Closes the gear side of a 40 × 20 mm model-car servo and carries its mounting ears. Datum: footprint centre, lower seam z = 0.
- Mount: four 4.5 mm holes, 48.8 × 10 mm, face z = 3.2; rubber grommets.
- Deck lips inside: 1.1 mm in, 1 mm high.
- Sealing ring under the rim: 0.6 mm cord, in a deck groove 0.45 mm deep, from 0.36 to 1.1 mm in.
- Output, x = -10.3: 16.7 mm gear to z = 7.1; bearing 6 × 10 × 3 from z = 10.3, 0.8 mm shaft ring above; spline ends z = 19.3, 4 mm free.
- Output's 1.5 mm stop pin, 5.85 mm out, top z = 9.6: stop it 95° either side of -x, 137 N.
- Gear pins, 2 mm: x = 0.7 (top z = 11.9) and 9.7 (11.2); bushes 3.6 × 1.5 from z = 9.85. Wheels 15.4 and 14.8 mm.
- Screws: 2 mm from below, (±17.4, ±7.4), tips z = 5.7; M1.6 × 16 from above, (-4.3, ±8.1), tips z = -5.25.
- Label: 11.6 mm along x; 16.6 mm wide at the output end, 15.8 mm at the other.
- 20,000 yearly; outdoors.

One moulding in PA6-GF30 can hold the bearing, the bushes, the stops and the ears. The mould parts at the top of the ears, so the walls draft both ways from there. They are 1 to 1.1 mm thick, under a 1.2 mm roof.

Two blocks hang from the roof to meet the stop pin. Each has a round cradle for it, 0.3 mm deep, so 137 N spreads over about 1.24 × 1.9 mm, or 58 MPa; a flat block would see a line contact. Each block runs into a screw boss.

The pin at x = 0.7 ends so high that the plain roof would leave 0.15 mm over its hole. A 4 mm wide tongue from the output boss brings that to 0.85 mm.

The stepped boss houses the bearing and the shaft ring, and leaves 4.2 mm of spline free. Each ear hole opens to the end through a 3.2 mm slot, so a grommet can be pushed in. The 2 mm screws form their threads in 1.65 mm holes.

The model, in CadQuery:

```python
"""Top cover, in the whole servo's frame: its lower seam, z = 0 in the brief, is at z = 24.8 here."""

from math import radians, sqrt, tan
import cadquery as cq


class Gear:
    def __init__(self, module, teeth, shift, topping=0):  # shift and topping in modules
        self.module, self.teeth, self.shift, self.topping = module, teeth, shift, topping


LENGTH, WIDTH, CORNER = 40, 20, 1.8
CASE_Z1 = 23
SEAM_Z = 24.8
TOP_Z = 37
DRAFT = 0.6
COVER_PLAY = 0.02
LEAD_IN = 0.3
LIP_WALL = 0.8
SEAL_IN = 1.1
CASE_SCREW_X = 17.4
CASE_SCREW_Y = 7.4
TOP_SCREW_X, TOP_SCREW_Y, TOP_SCREW_CLEAR = -4.3, 8.1, 1.8
CASE_SCREWS = [(i * CASE_SCREW_X, j * CASE_SCREW_Y) for i in (-1, 1) for j in (-1, 1)]
TOP_SCREWS = [(TOP_SCREW_X, j * TOP_SCREW_Y) for j in (-1, 1)]
MOTOR_PINION, LOWER_WHEEL = Gear(0.3, 10, 0.4, 0.05), Gear(0.3, 50, -0.4)
TOP_PINION, OUTPUT_GEAR = Gear(0.5, 12, 0.3), Gear(0.5, 32, -0.3)
OUTPUT_X = -10.3
MIDDLE_X = OUTPUT_X + TOP_PINION.module * (TOP_PINION.teeth + OUTPUT_GEAR.teeth) / 2
MOTOR_X = MIDDLE_X + MOTOR_PINION.module * (MOTOR_PINION.teeth + LOWER_WHEEL.teeth) / 2
TRAVEL = 95
PIN_D = 2
RUNNING_GAP = 0.3  # from the lower wheel's tips to the mouldings
MIDDLE_PIN_L = 13.8
REAR_Z = 26.1
BUSH_D = 3.6
BUSH_H = 1.5
BUSH_PRESS = 0.08
DECK_BUSH_Z, COVER_BUSH_Z = 22.9, 34.65  # with all end play taken up, wheels that overlap stay 0.15 apart
UPPER_BEARING_OUTSIDE, UPPER_BEARING_WIDTH, UPPER_BEARING_Z = 10, 3, 35.1  # MR106ZZ
END_PLAY = 0.15
UPPER_SEAT_D = 9.99
STOP_PIN_D = 1.5
STOP_PIN_SPRING = 0.04
STOP_RADIUS = 5.85
EAR_Z, EAR_THICK, EAR_SPAN = 30.5, 2.5, 54.6
MOUNT_X, MOUNT_Y, MOUNT_D, MOUNT_SLOT = 24.4, 5, 4.5, 3.2  # standard servo mount, 48.8 x 10
RIB_WIDTH, RIB_ROOT, RIB_FLAT, RIB_TIP = 1.9, 1.5, 0.8, 0.15
COVER_DRAFT, COVER_ROUND, CROWN_X, NEAR_END_Z, FAR_END_Z = 2, 1.4, -1, 35.8, 34.9
DISC_D, DISC_Z, TONGUE_WIDTH, TONGUE_X = 19, 37.7, 4, 2.9
BOSS_STEPS = [(13, 39.1), (11.1, 39.9)]  # diameter, top
PAD_X0, PAD_X1, PAD_APEX, PAD_WIDTH0, PAD_WIDTH1, PAD_CORNER, PAD_Z = 3.3, 17.3, 18.7, 18.7, 17.7, 2.2, 37.75
LABEL_X0 = 4.5
LABEL_X1 = 16.1
LABEL_WIDTH0 = 16.6
LABEL_WIDTH1 = 15.8
LABEL_CORNER = 1.5
LABEL_Z = 37.5
TOP_SCREW_Z, TOP_SCREW_SEAT_D = 35.55, 3.1
COVER_WALL, PAD_ROOF_Z, ROOF_WALL = SEAL_IN - COVER_PLAY, 36.2, 1.2
SCREW_BOSS_D, CASE_SCREW_PILOT, CASE_SCREW_DEPTH = 3.9, 1.65, 7.4
GEAR_ROOM_D, STOP_Z, STOP_WALL, STOP_CRADLE, BUSH_BOSS_D = 17.25, 32.35, 3.5, 0.3, 5.6
SHAFT_HOLE_D = 6.2
GLAND_D = 7.42
GLAND_Z = 39.1


def level(z):
    return cq.Workplane("XY", origin=(0, 0, z))


def pair(x, y):
    return [(x, -y), (x, y)]


def spread(height):
    """How far a drafted wall leans out over a height."""
    return height * tan(radians(DRAFT))


def rounded(length, width, corner, places=((0, 0),)):
    """Rectangles with round corners."""
    return cq.Sketch().push(list(places)).rect(length, width).reset().vertices().fillet(corner)


def footprint(inset=0):
    """The case's outline, set in by inset."""
    return rounded(LENGTH - 2 * inset, WIDTH - 2 * inset, CORNER - inset)


def pegs(places, d, z0, z1, taper=0):
    """Round bosses or core pins, d across at z0, that narrow toward z1."""
    return level(z0).pushPoints(places).circle(d / 2).extrude(z1 - z0, taper=taper)


def turned(*profile):
    """A body of revolution about z from its (diameter, z) corners."""
    return cq.Workplane("XZ").polyline([(d / 2, z) for d, z in profile]).close().revolve(360, (0, 0, 0), (0, 1, 0))


def tip_d(gear):
    return gear.module * (gear.teeth + 2 + 2 * gear.shift - 2 * gear.topping)


LOWER_ROOM_D = tip_d(LOWER_WHEEL) + 2 * RUNNING_GAP


def pad_outline(inset=0):
    left, right = PAD_WIDTH0 / 2 - inset, PAD_WIDTH1 / 2 - inset
    x0, x1 = PAD_X0 + inset, PAD_X1 - inset
    return (
        cq.Sketch()
        .segment((x1, right), (x0, left))
        .segment((x0, left), (x0, -left))
        .segment((x0, -left), (x1, -right))
        .arc((x1, -right), (PAD_APEX - inset, 0), (x1, right))
        .assemble()
        .reset()
        .vertices()
        .fillet(PAD_CORNER - inset)
    )


def label_outline(play=0):
    left, right = LABEL_WIDTH0 / 2 + play, LABEL_WIDTH1 / 2 + play
    x0, x1 = LABEL_X0 - play, LABEL_X1 + play
    return (
        cq.Sketch()
        .polygon([(x0, -left), (x1, -right), (x1, right), (x0, left), (x0, -left)])
        .reset()
        .vertices()
        .fillet(LABEL_CORNER + play)
    )


def under_roof(lower=0):
    """All below the cover's crown: two arcs that fall from its highest line to the ends."""
    crown, near, far = (CROWN_X, TOP_Z - lower), (-LENGTH / 2, NEAR_END_Z - lower), (LENGTH / 2, FAR_END_Z - lower)

    def halfway(end):
        """The point of the arc midway in x between the crown and an end."""
        run, fall = end[0] - crown[0], crown[1] - end[1]
        radius = (run**2 + fall**2) / (2 * fall)
        return crown[0] + run / 2, crown[1] - radius + sqrt(radius**2 - (run / 2) ** 2)

    return (
        cq.Workplane("XZ")
        .moveTo(*near)
        .threePointArc(halfway(near), crown)
        .threePointArc(halfway(far), far)
        .lineTo(LENGTH / 2, CASE_Z1)
        .lineTo(-LENGTH / 2, CASE_Z1)
        .close()
        .extrude(WIDTH, both=True)
    )


def rim(body, above):
    """The edges round a body's crown."""
    return body.edges().filter(lambda e: e.BoundingBox().zmin > above and abs(e.Center().x - CROWN_X) > 0.01)


def cover_skin():
    """The outside of the top cover, as one solid."""
    skin = level(EAR_Z).placeSketch(footprint()).extrude(TOP_Z + 1 - EAR_Z, taper=COVER_DRAFT)
    skin = skin.intersect(under_roof())
    skin = rim(skin, EAR_Z + 1).fillet(COVER_ROUND)

    # Stepped output boss, with the tongue that backs the middle pin
    disc_z0 = NEAR_END_Z - COVER_ROUND
    tongue = (
        level(disc_z0)
        .center((OUTPUT_X + TONGUE_X) / 2, 0)
        .slot2D(TONGUE_X - OUTPUT_X, TONGUE_WIDTH)
        .extrude(DISC_Z - disc_z0, taper=DRAFT)
    )
    skin = skin.union(pegs([(OUTPUT_X, 0)], DISC_D, disc_z0, DISC_Z, DRAFT).union(tongue))
    skin = skin.faces(">Z").edges().fillet(0.2)
    for d, top in BOSS_STEPS:
        skin = skin.union(pegs([(OUTPUT_X, 0)], d, DISC_Z, top, COVER_DRAFT))
        skin = skin.faces(">Z").edges().fillet(0.3)

    # Label pad
    skin = skin.union(
        level(FAR_END_Z - COVER_ROUND)
        .placeSketch(pad_outline())
        .extrude(PAD_Z - FAR_END_Z + COVER_ROUND, taper=COVER_DRAFT)
    )
    skin = skin.edges(
        cq.selectors.BoxSelector((PAD_X0, -WIDTH, PAD_Z - 0.01), (LENGTH, WIDTH, PAD_Z + 0.01))
    ).fillet(0.2)
    skin = skin.cut(level(LABEL_Z).placeSketch(label_outline(0.1)).extrude(PAD_Z - LABEL_Z))

    # Skirt and slotted ears, each with its rib
    skin = skin.union(level(EAR_Z).placeSketch(footprint()).extrude(SEAM_Z - EAR_Z, taper=DRAFT))
    lean = spread(EAR_THICK)
    under_ears = EAR_Z - EAR_THICK
    holes = (
        level(under_ears)
        .rarray(2 * MOUNT_X, 2 * MOUNT_Y, 2, 2)
        .circle(MOUNT_D / 2 + lean)
        .extrude(EAR_THICK, taper=DRAFT)
    )
    slots = (
        level(under_ears)
        .rarray(EAR_SPAN, 2 * MOUNT_Y, 2, 2)
        .rect(EAR_SPAN - 2 * MOUNT_X + 2 * lean, MOUNT_SLOT + 2 * lean)
        .extrude(EAR_THICK, taper=DRAFT)
    )
    ears = level(EAR_Z).placeSketch(rounded(EAR_SPAN, WIDTH, CORNER)).extrude(-EAR_THICK, taper=DRAFT)
    skin = skin.union(ears.cut(holes).cut(slots))
    root = LENGTH / 2 - 0.2
    rib = (
        cq.Workplane("XZ")
        .polyline([(root, EAR_Z), (EAR_SPAN / 2, EAR_Z), (EAR_SPAN / 2, EAR_Z + RIB_TIP),
                   (LENGTH / 2 + RIB_FLAT, EAR_Z + RIB_ROOT), (root, EAR_Z + RIB_ROOT)])
        .close()
        .extrude(RIB_WIDTH / 2, both=True)
    )
    skin = skin.union(rib).union(rib.mirror("YZ"))

    # Flat seats for the top screws, open to the sides
    seats = (
        level(TOP_SCREW_Z)
        .pushPoints(pair(TOP_SCREW_X, WIDTH / 2))
        .slot2D(WIDTH - 2 * TOP_SCREW_Y + TOP_SCREW_SEAT_D, TOP_SCREW_SEAT_D, 90)
        .extrude(DISC_Z + 0.1 - TOP_SCREW_Z)
    )
    return skin.cut(seats)


def cover_room():
    """The inside of the top cover"""
    output, pins = [(OUTPUT_X, 0)], [(MIDDLE_X, 0), (MOTOR_X, 0)]
    room = level(SEAM_Z).placeSketch(footprint(COVER_WALL)).extrude(TOP_Z - SEAM_Z, taper=DRAFT)
    room = room.intersect(under_roof(ROOF_WALL))
    room = rim(room, EAR_Z).fillet(0.55)
    room = room.union(pegs(output, DISC_D - 2 * ROOF_WALL - 0.3, EAR_Z, PAD_ROOF_Z, DRAFT))
    room = room.union(level(EAR_Z).placeSketch(pad_outline(ROOF_WALL)).extrude(PAD_ROOF_Z - EAR_Z, taper=COVER_DRAFT))

    # Screw bosses, run into the walls and cut back round the gears
    lean = spread(TOP_Z - SEAM_Z)
    side = SCREW_BOSS_D + 1.4 + 2 * lean
    corners = [(x + (1 if x > 0 else -1), y + (1 if y > 0 else -1)) for x, y in CASE_SCREWS]
    case_bosses = (
        level(TOP_Z)
        .placeSketch(rounded(side, side, SCREW_BOSS_D / 2 - 0.3 + lean, corners))
        .extrude(SEAM_Z - TOP_Z, taper=DRAFT)
    )
    top_bosses = (
        level(TOP_Z)
        .pushPoints([(x, y + (1 if y > 0 else -1)) for x, y in TOP_SCREWS])
        .slot2D(SCREW_BOSS_D + 2 + 2 * lean, SCREW_BOSS_D + 2 * lean, 90)
        .extrude(SEAM_Z - TOP_Z, taper=DRAFT)
    )
    room = room.cut(case_bosses).cut(top_bosses)
    room = room.union(pegs(output, GEAR_ROOM_D, SEAM_Z, STOP_Z, DRAFT))
    room = room.union(pegs(pins[:1], LOWER_ROOM_D, SEAM_Z, REAR_Z + 0.2))

    # Bearing boss, bush bosses and the rib that ties them
    room = room.cut(pegs(output, BOSS_STEPS[0][0], TOP_Z, UPPER_BEARING_Z))
    room = room.cut(pegs(pins, BUSH_BOSS_D, TOP_Z, COVER_BUSH_Z + 0.15))
    room = room.cut(
        level(UPPER_BEARING_Z + 0.1)
        .center((OUTPUT_X + MOTOR_X) / 2, 0)
        .rect(MOTOR_X - OUTPUT_X, LIP_WALL)
        .extrude(2)
    )

    # The two blocks that the stop pin meets, each with a cradle for it and run into a screw boss
    cradle = STOP_PIN_D / 2 + STOP_PIN_SPRING
    lean = spread(TOP_Z - STOP_Z)
    block = (
        level(TOP_Z)
        .center(UPPER_BEARING_OUTSIDE / 2 + 0.1 + 4.4 / 2, STOP_CRADLE - cradle - STOP_WALL / 2)
        .rect(4.4 + 2 * lean, STOP_WALL + 2 * lean)
        .extrude(STOP_Z - TOP_Z, taper=DRAFT)
        .cut(pegs([(STOP_RADIUS, 0)], 2 * cradle, STOP_Z, TOP_Z, DRAFT))
        .rotate((0, 0, 0), (0, 0, 1), 180 - TRAVEL)
        .translate((OUTPUT_X, 0, 0))
    )
    room = room.cut(block).cut(block.mirror("XZ"))

    # Seats: the upper bearing's, with the shaft seal's gland above it, each with its lead-in
    shoulder = UPPER_BEARING_Z + UPPER_BEARING_WIDTH + END_PLAY
    seat = turned((0, UPPER_BEARING_Z), (UPPER_SEAT_D + 0.5, UPPER_BEARING_Z), (UPPER_SEAT_D, UPPER_BEARING_Z + LEAD_IN), (UPPER_SEAT_D, shoulder),
                  (GLAND_D + 0.25, shoulder), (GLAND_D, shoulder + 0.22), (GLAND_D, GLAND_Z), (SHAFT_HOLE_D, GLAND_Z),
                  (SHAFT_HOLE_D, BOSS_STEPS[-1][1]), (0, BOSS_STEPS[-1][1]))
    room = room.union(seat.translate((OUTPUT_X, 0, 0)))
    room = room.union(pegs(pins, BUSH_D - BUSH_PRESS, COVER_BUSH_Z, COVER_BUSH_Z + BUSH_H))
    room = room.union(pegs(pins[:1], PIN_D + 0.2, COVER_BUSH_Z, DECK_BUSH_Z + MIDDLE_PIN_L + 0.15))
    room = room.union(pegs(CASE_SCREWS, CASE_SCREW_PILOT, SEAM_Z, SEAM_Z + CASE_SCREW_DEPTH, DRAFT))
    return room.union(pegs(TOP_SCREWS, TOP_SCREW_CLEAR + 0.15, SEAM_Z, TOP_SCREW_Z, DRAFT))


result = cover_skin().cut(cover_room())
```
